- Guides one corner of a hard-cased battery as it is pushed up by hand through two plates, and keeps the case off their cut edges.
- Datum: the point where the battery's two side faces would meet, level with the lower plate's top. x and y point outward.
- Battery: corner rounded to 2 mm, 0.61 kg, slides vertically.
- Lower plate: 2.5 mm thick. Upper plate: 3 mm thick, its underside at z = 25.
- Both plates have a window whose edges lie 2.5 mm outside the battery's faces, and a 2.5 mm hole at (4.4, 4.4).
- The plates are bolted together after this part is in place.
- Dust and grit come in with the battery.
- Yearly need: 4,800.

The battery slides past this corner at every change, so I mould it in PA6, which wears well and slides easily.

An L-shaped wall lines the corner through both windows. It is 2 mm thick at the parting line, which leaves 0.4 mm to the battery and 0.1 mm to the plates. Its legs run back 10 mm. At the bottom the inner face flares by 0.7 mm over 3.5 mm, to catch a case that comes in slightly off line.

A diagonal rib, 24.9 mm high, fits between the plates, so the guide can't be pushed up or pulled down with the battery. The rib ends in a 2.4 mm peg that enters both plates by about 2 mm. The mould parts at the top of the rib, and the wall thins by 0.55° a side both ways from there.

The model, in FreeCAD:

```python
"""Bay guide. Lines one corner of the bay through both plates, with a flared mouth below; its rib is pegged between them. The origin is level with the lower plate's top, straight below where the guide's inner faces would meet at the parting line: 0.4 mm further out in x and in y than the brief's datum."""

import math
import FreeCAD as App
import Part
from FreeCAD import Vector

TUBE = 25
SPIGOT_L = 2
SLEEVE_EDGE = 0.3
LOWER_T = 2.5
UPPER_T = 3
BATTERY_EDGE = 2
GUIDE_PLAY, GUIDE_T, GUIDE_LEG, GUIDE_LEAD, GUIDE_SEAT = 0.4, 2, 10, 0.7, 0.1  # four corner guides line the bay
GUIDE_RIB, GUIDE_PEG, GUIDE_PEG_AT, GUIDE_DRAFT = 3, 2.5, 4, 0.55


def rounded(corners):
    """A right-angled polygon through (x, y, corner radius), anticlockwise."""
    points = [Vector(x, y, 0) for x, y, radius in corners]
    arcs = []
    for i, (x, y, radius) in enumerate(corners):
        corner = points[i]
        back = (points[i - 1] - corner).normalize() * radius
        ahead = (points[(i + 1) % len(points)] - corner).normalize() * radius
        middle = corner + (back + ahead) * (1 - math.sqrt(0.5))
        arcs.append((corner + back, middle, corner + ahead))
    edges = []
    for i, (start, middle, end) in enumerate(arcs):
        edges.append(Part.Arc(start, middle, end).toShape())
        edges.append(Part.LineSegment(end, arcs[(i + 1) % len(arcs)][0]).toShape())
    return Part.Wire(edges)


def guide_angle(draft, flare=0):
    """A bay guide in plan, thinned all round by its draft and on the inside by the flare of its mouth."""
    inner, outer, end, radius = draft + flare, GUIDE_T - draft, draft - GUIDE_LEG, BATTERY_EDGE + GUIDE_PLAY
    return rounded([(outer, outer, radius + outer), (end, outer, 0.3), (end, inner, 0.3), (inner, inner, radius + inner), (inner, end, 0.3), (outer, end, 0.3)])


height = TUBE - GUIDE_SEAT
slope = math.tan(math.radians(GUIDE_DRAFT))

peg_length = height + 2 * SPIGOT_L
peg = Part.makeCylinder((GUIDE_PEG - GUIDE_SEAT) / 2, peg_length, Vector(GUIDE_PEG_AT, GUIDE_PEG_AT, -SPIGOT_L))
peg = peg.makeChamfer(SLEEVE_EDGE, [e for e in peg.Edges if isinstance(e.Curve, Part.Circle)])

sections = []
for z, flare in ((-LOWER_T, GUIDE_LEAD), (1, 0), (height, 0), (height + UPPER_T, 0)):
    sections.append(guide_angle(abs(z - height) * slope, flare).translated(Vector(0, 0, z)))
guide = Part.makeLoft(sections, True, True)

rib_length = math.sqrt(2) * GUIDE_PEG_AT + GUIDE_RIB / 2 + 0.2
profiles = []
for z in (0, height):
    draft = (height - z) * slope
    near, far, side = draft, rib_length - draft, GUIDE_RIB / 2 - draft
    profiles.append(Part.makePolygon([
        Vector(near, -side, z),
        Vector(far, -side, z),
        Vector(far, side, z),
        Vector(near, side, z),
        Vector(near, -side, z),
    ]))
rib = Part.makeLoft(profiles, True, True)
rib.rotate(Vector(0, 0, 0), Vector(0, 0, 1), 45)

result = guide.fuse(rib).fuse(peg).removeSplitter()
Part.show(result)
```
